Technicians reach a pallet robot's battery and electrics through two equal covers, front and rear, which must come off while the lifting deck stays on. From the body's centre, x outward and z from the floor, a cover lies on walls at z = 238 that follow an outline of 1,160 × 870 mm with corners of radius 160, and it meets its twin at x = 0. In the middle it must leave room for a collar of 353 mm outer radius that will be welded to it, 15 mm high; the deck above is 720 mm across, with its underside at z = 278. M5 threads wait at (330, ±392), (514, ±218), (560.5, ±160) and (190, ±415.5), and an antenna with an M12 stud 14 mm long sits at (475, 310), with a lead from the stud down to the radio in the body. The cover sees hands and dust, and 400 a year are needed.

A flat lid is the cheapest that does this: 2 mm DC01, laser-cut in one go, then painted black once the collar is welded on. It needs no fold, because the walls below hold its edge.

The plan is half of the body's outline, cut back 0.5 mm at the middle so that the twins leave a 1 mm gap. A round cut-out of radius 353 takes the collar. Beside the deck this leaves a strip 82 mm wide.

All eight screws lie outside the deck's 360 mm radius, so a key reaches them from above. Their holes are 6.6 mm for M5, which absorbs the errors of the welded posts and walls. The antenna gets a 13 mm hole.

To come off, the cover rises 16 mm, so that the antenna's stud clears the walls, and slides outward. The antenna's lead must be unplugged before the cover is carried away. The collar's top is then at 269, still 9 mm under the deck.

CAD program (build123d, mm):

```python
"""Top cover; z = 0 is its underside, 238 above the floor. It comes off alone and opens the battery, controllers and drives; the walls below stay on with their wiring."""

from build123d import *

LENGTH = 1160
WIDTH = 870
CORNER_R = 160
SKIN_T, LID_T = 1.5, 2
SEAM_GAP = 1
WELL_R = 351
LID_TAB_HOLE = 18
LID_TAB_X = 190
LID_TAB_Y = 160
ANTENNA_AT = (475, 310)
WEB_Y = 218
POSTS = [(330, 392), (514, WEB_Y)]
CLEAR = {3: 3.4, 4: 4.5, 5: 5.5, 6: 6.6, 8: 9, 10: 11}
SIDES = (1, -1)
POST_SCREWS = [(x, s * y) for x, y in POSTS for s in SIDES]
LID_TABS = [tab for s in SIDES for tab in ((LENGTH / 2 - SKIN_T - LID_TAB_HOLE, s * LID_TAB_Y, 0), (LID_TAB_X, s * (WIDTH / 2 - SKIN_T - LID_TAB_HOLE), s * 90))]
LID_SCREWS = POST_SCREWS + [(x, y) for x, y, _ in LID_TABS]

with BuildPart() as cover:
    with BuildSketch():
        RectangleRounded(LENGTH, WIDTH, CORNER_R)
        Circle(WELL_R + LID_T, mode=Mode.SUBTRACT)
        split(bisect_by=Plane.YZ.offset(SEAM_GAP / 2))
        with Locations(*LID_SCREWS):
            Circle(CLEAR[6] / 2, mode=Mode.SUBTRACT)
        with Locations(ANTENNA_AT):
            Circle(6.5, mode=Mode.SUBTRACT)
    extrude(amount=LID_T)

result = cover.part
```
